- The end wall of a soil-tilling drum: it joins the drum to the shaft it turns on.
- Datum: drum axis; distances outward from the drum's middle.
- Drum shell: bore 630 mm, ending at 1,275 mm.
- Shaft: spigot 119.9 mm across and 25 mm long, with a 250 mm flange, 30 mm thick, that seats at 1,160 mm. Eight M20 × 60 bolts on a 200 mm circle, fitted from outside.
- A guard ring, 273 mm outside diameter, stands on the same face.
- Torque 4.75 kN m at peak. Half the drum's 1.9 t at 3 g gives 28 kN at a bearing centred at 1,307 mm. At the driven end a chain also pulls 31 kN at 1,438 mm.
- Both shafts must run true to each other.
- Soil and shock; 10 a year.

Nobody can reach the inside of the closed drum, so the shaft's bolts need threads in the disc itself. That sets the thickness: 30 mm gives an M20 bolt 1.5 diameters of thread, exactly what its 60 mm length leaves after the flange.

The disc is plasma-cut from S355 with 3 mm to spare all round, since a plasma cut this thick is true only to a millimetre or so. Its rim is then turned to 629.7 mm, so that it slips into the shell's 630 mm bore, and is welded there.

The eight bolts drive by friction. At 170 kN each and a friction of 0.12 they hold 8 × 20.4 kN × 0.1 m = 16 kN m, over three times the peak torque. The bearing load adds 28 kN × 0.147 m = 4.1 kN m of bending at the flange. The chain's overhang adds up to 31 kN × 0.131 m = 4.1 kN m at the driven end. Together that is about 20 kN on the worst bolt.

Welding distorts the disc. The 120 mm centre hole is therefore bored, and the seat ground, on the finished drum, with both ends in line. The shaft's spigot then sets the run-out, and the bolts only clamp.

The part in build123d (millimetres):

```python
"""Drum disc.

z runs outward along the drum's axis, from the disc's inner face, which lies 1,130 mm from the drum's middle.
"""

import math
from build123d import *

def polar(r, angle, at=(0, 0)):
    return at[0] + r * math.cos(math.radians(angle)), at[1] + r * math.sin(math.radians(angle))


def ring(pcd, count, start=0, at=(0, 0)):
    return [polar(pcd / 2, start + 360 * k / count, at) for k in range(count)]


DRUM_R = 340
DRUM_T = 25
DISC_T = 30
STUB_D = 120
STUB_BOLTS = ring(200, 8, 22.5)


def level(z=0):
    """Sketch in (x, y); extrudes upward."""
    return Plane.XY.offset(z)


def disc(plane, d, bore=0, at=(0, 0)):
    return plane.location * Pos(*at) * Face(Wire.make_circle(d / 2), [Wire.make_circle(bore / 2)] if bore else [])


def boss(plane, points, d, height, mode=Mode.ADD):
    extrude([disc(plane, d, at=p[:2]) for p in points], height, dir=plane.z_dir, mode=mode)


def holes(plane, points, d, depth=None):
    """Through holes, or holes `depth` deep against the plane's normal."""
    boss(plane if depth else plane.offset(9000), points, d, -(depth or 18000), Mode.SUBTRACT)


with BuildPart() as piece:
    extrude(disc(level(), 2 * (DRUM_R - DRUM_T) - 0.3, STUB_D), DISC_T)
    holes(level(), STUB_BOLTS, 20)

result = piece.part
```
